- Carries the electrics of a control console, so that they can be wired on the bench and fitted as one.
- Datum: across from the outer face of the console's closed end wall, up from its floor. Inside width: 356 mm.
- It lies flat against the back sheet, which is painted. M4 screws come through that from outside at 60 and 295 mm across, 225 and 318 mm up.
- A key switch sits in the back sheet at 90 across, 420 up, with a nut 27 mm across flats.
- Also on the back sheet's inner side: an M8 screw's head, 13 mm wide, at 28 across, 232.5 up; an M5 earth stud at 320 across, 190 up; and a cable grommet, 54 mm wide, at 250 across, 110 up.
- To carry: a circuit board of 150 x 90 mm with six holes on 70 and 80 mm pitches, and three units with M3 lugs 172, 111 and 92 mm apart. They must stand clear of the metal.
- It leaves sideways through an opening from 30 to 500 mm up, whose edge lies 20 mm in front of the back sheet.
- 60 a year.

A flat plate is enough, since the console's back supports it. It is 2 mm galvanised sheet, laser-cut: the zinc protects it without paint, and the bare metal is easy to earth. Lying on the back sheet doesn't earth it: the sheet's paint lies between them, and the terminals carry the plasma arc's voltage. It therefore has a 5 mm hole at 290 across, 205 up, for a pressed-in M5 stud with a wire to the back sheet's earth stud.

At 260 x 295 mm it takes the board above, the long terminal strip below that, and the two smaller units side by side at the bottom. From 145 to 440 mm up, it passes the opening easily once it is drawn 25 mm forward.

The upper corner would cover the key switch, so it is cut away by 80 x 55 mm. The notch's edges stay 35 mm from the switch's centre, room for the nut and a spanner.

Nothing may stick out behind, where the plate lies on the back sheet. All threads are therefore pressed in: twelve 4.2 mm holes take M3 standoffs, four of 5.4 mm take M4 clinch nuts for the screws from outside, and the earth stud's head is pressed in flush.

CAD program (FreeCAD, mm):

```python
"""Mounting plate. Board and units are screwed to it and wired on the bench; it is notched for the key switch."""

import FreeCAD as App
import Part
from FreeCAD import Vector

LEFT = Vector(-1, 0, 0)
CLINCH = {3: (4.2, 6.3, 1.5), 4: (5.4, 7.9, 2), 5: (6.4, 8.7, 2)}  # self-clinching nuts: hole, body, height
CONSOLE_T = 2
BROW = (-148, 573)
BOARD_AT = (215, 385)
BOARD_SCREWS = [(x, y) for x in (-70, 0, 70) for y in (-40, 40)]
DESK_UNITS = {"Console terminals": ((160, 56, 40), (200, 250)), "Lift driver": ((80, 50, 30), (240, 175)),
              "Safety relay": ((99, 22.5, 114), (112, 175))}  # size, and y, z on the mounting plate
MOUNT_Y, MOUNT_Z, MOUNT_NOTCH, MOUNT_SCREWS = (45, 305), (145, 440), (125, 385), [(y, z) for y in (60, 295) for z in (225, 318)]
MOUNT_EARTH = (290, 205)  # M5 earth stud, wired to the back sheet's


def both(half):
    return (-half, half)


def block(x, y, z):
    """A box between two values on each axis."""
    return Part.makeBox(x[1] - x[0], y[1] - y[0], z[1] - z[0], Vector(x[0], y[0], z[0]))


def hole(shape, d, points, way, depth):
    return shape.cut([Part.makeCylinder(d / 2, depth, Vector(*p), way) for p in points])


DESK_SCREWS = [(y + u, z) for size, (y, z) in DESK_UNITS.values() for u in both(size[0] / 2 + 6)]
STANDOFFS = [(BOARD_AT[0] + u, BOARD_AT[1] + v) for u, v in BOARD_SCREWS] + DESK_SCREWS

plate = block((-CONSOLE_T, 0), MOUNT_Y, MOUNT_Z)
plate = plate.cut(block((-CONSOLE_T, 0), (0, MOUNT_NOTCH[0]), (MOUNT_NOTCH[1], BROW[1])))
plate = plate.makeFillet(4, [e for e in plate.Edges if e.BoundBox.XLength > CONSOLE_T / 2])
plate = hole(plate, CLINCH[3][0], [(0, y, z) for y, z in STANDOFFS], LEFT, CONSOLE_T)
plate = hole(plate, CLINCH[4][0], [(0, y, z) for y, z in MOUNT_SCREWS], LEFT, CONSOLE_T)
plate = hole(plate, 5, [(0, *MOUNT_EARTH)], LEFT, CONSOLE_T)

result = plate
Part.show(result)
```
